- The link joins the two halves of a ring clamp at the hinge, and lets each swing open by 90° or more.
- Datum: the midpoint between two parallel hinge pins.
- Pins: hardened, Ø4 m6, at 5 mm either side of the datum, fixed in the halves. The link turns on both.
- Slots: each half has one 8 mm wide, with its floor 9.2 mm from the datum. The floor's outer edge lies 3.5 mm outside the line through the pins.
- Load: 2.6 kN of tension between the pins when the clamp is tight.
- Air at up to 150 °C, wiped with alcohol; no rust, no flaking finish.
- Quantity: 1,500 a year.

A flat plate with two holes does this job, so I laser-cut the outline from 10 mm 304 plate; 8 mm plate can come thinner than the finished link. The holes are too small and too exact for the laser; they are drilled and reamed to 4.04 mm, a running fit on the pins. Milling and then grinding both faces brings the thickness to 7.85 mm, which leaves 0.15 mm of side play in the slots.

The width is 7.5 mm. At a hole that leaves (7.5 − 4.04) × 7.85 = 27 mm², so 2.6 kN gives 95 MPa. 304 yields at 205 MPa when cold, but at about 140 MPa at 150 °C, so the link holds at about two thirds of its hot yield. The ends are round about the pins and reach 8.75 mm from the middle. They clear the slot floors by 0.45 mm and can turn until the link's side meets the floor's outer edge.

CAD program (OpenSCAD, mm):

```openscad
// Link.

$fn = 96;

pin_hole = 4.04;  // running fit on the pins
hinge_y = 5;
link_w = 7.5;
link_slot = 8;
side_play = 0.15;  // of the link in its slots
link_t = link_slot - side_play;
eps = 0.01;

module link() {
    difference() {
        hull()
            for (y = [-hinge_y, hinge_y])
                translate([0, y, 0])
                    cylinder(d = link_w, h = link_t, center = true);
        for (y = [-hinge_y, hinge_y])
            translate([0, y, 0])
                cylinder(d = pin_hole, h = link_t + 2 * eps, center = true);
    }
}

link();
```
